A short cross shaft in a robot's wrist carries a spiral bevel gear at one end and a spur gear at the other, and this part holds its two 7006 angular contact bearings (30 × 55 × 13) so that shaft and bearings go in as one unit, 300 a year. Measured along the shaft from the bevels' crossing point, the bevel's back ends at 41 mm, its bearing shoulder is at 44, the housing has an 80 mm bore from 54 to a face at 126 with six M6 threads on a 98 mm circle, and the spur gear, up to 170 mm across, begins at 143. The shaft turns at about 4,000 rpm at most, in oil, with 50 Nm at peak, and the bevel's mesh must be adjustable along the shaft.

Both gears overhang, so the bearings stand as far apart as the room allows: one from 44 to 57 mm, the other from 121 to 134, 77 mm between centres. The bevel then overhangs by only 20 mm.

The body is a sleeve turned from C45. The 55 mm seats are ground in line. Between them the bore narrows to 49 mm and leaves a shoulder for each outer ring, so the pair can be preloaded through its inner rings.

The barrel fits the 80 mm bore. Its nose is reduced to 70 mm where it reaches beyond that bore.

A flange 112 mm across takes the six screws. It is 7 mm thick and stands on a 1 mm shim, which is picked to set the bevel mesh. The M6 heads end at 140 mm, 3 mm short of the spur gear.

The model, in CadQuery:

```python
"""Short cartridge."""

import cadquery as cq

SLIP = 0.04
TIGHT = 0.012  # interference of a ball bearing's ring, which a shoulder locates (k5 on a shaft, M6 in a bore)
LEAD_IN = 0.8
CLEARANCE = {3: 3.4, 4: 4.5, 5: 5.5, 6: 6.6, 8: 9, 10: 11, 12: 13.5, 16: 17.5, 20: 22}
SHIM_T = 1  # nominal: shims and spacers are picked to size, and set bevel meshes and the preload of bearing pairs
CARTRIDGE_Y = 126
SHORT_CARTRIDGE = (80, 44, CARTRIDGE_Y, 134)  # diameter; nose, housing's face and outer end from the bevels' apex

# angular contact ball bearing 7006
BEARING_D = 55
BEARING_W = 13
BEARING_SEAT = BEARING_D - TIGHT

SHORT_D, SHORT_NOSE, SHORT_SEAT, SHORT_END = SHORT_CARTRIDGE
NOSE_D, NOSE_END = 70, 54
FLANGE_D, FLANGE_Z = 112, SHORT_SEAT + SHIM_T
BORE_D = 49

nose = (
    cq.Workplane("XY", origin=(0, 0, SHORT_NOSE))
    .circle(NOSE_D / 2)
    .extrude(NOSE_END - SHORT_NOSE)
    .faces("<Z").edges().chamfer(LEAD_IN)
)
barrel = (
    cq.Workplane("XY", origin=(0, 0, NOSE_END))
    .circle((SHORT_D - SLIP) / 2)
    .extrude(FLANGE_Z - NOSE_END)
    .faces("<Z").edges().chamfer(LEAD_IN)
)
flange = (
    cq.Workplane("XY", origin=(0, 0, FLANGE_Z))
    .circle(FLANGE_D / 2)
    .extrude(SHORT_END - FLANGE_Z)
    .edges("%CIRCLE").chamfer(LEAD_IN)
)

# bore with a bearing seat at each end
cartridge = (
    nose.union(barrel).union(flange)
    .faces(">Z").workplane(origin=(0, 0, 0)).cboreHole(BORE_D, BEARING_SEAT, BEARING_W)
    .faces("<Z").workplane(origin=(0, 0, 0)).hole(BEARING_SEAT, BEARING_W)
)
cartridge = cartridge.edges(cq.selectors.RadiusNthSelector(0)).chamfer(LEAD_IN)
cartridge = (
    cartridge.faces("<Z or >Z")
    .edges(cq.selectors.RadiusNthSelector(0))
    .chamfer(LEAD_IN)
)

# screw holes through the flange
result = (
    cartridge.faces(">Z").workplane(origin=(0, 0, 0))
    .polarArray(98 / 2, 30, 360, 6)
    .hole(CLEARANCE[6])
)
```
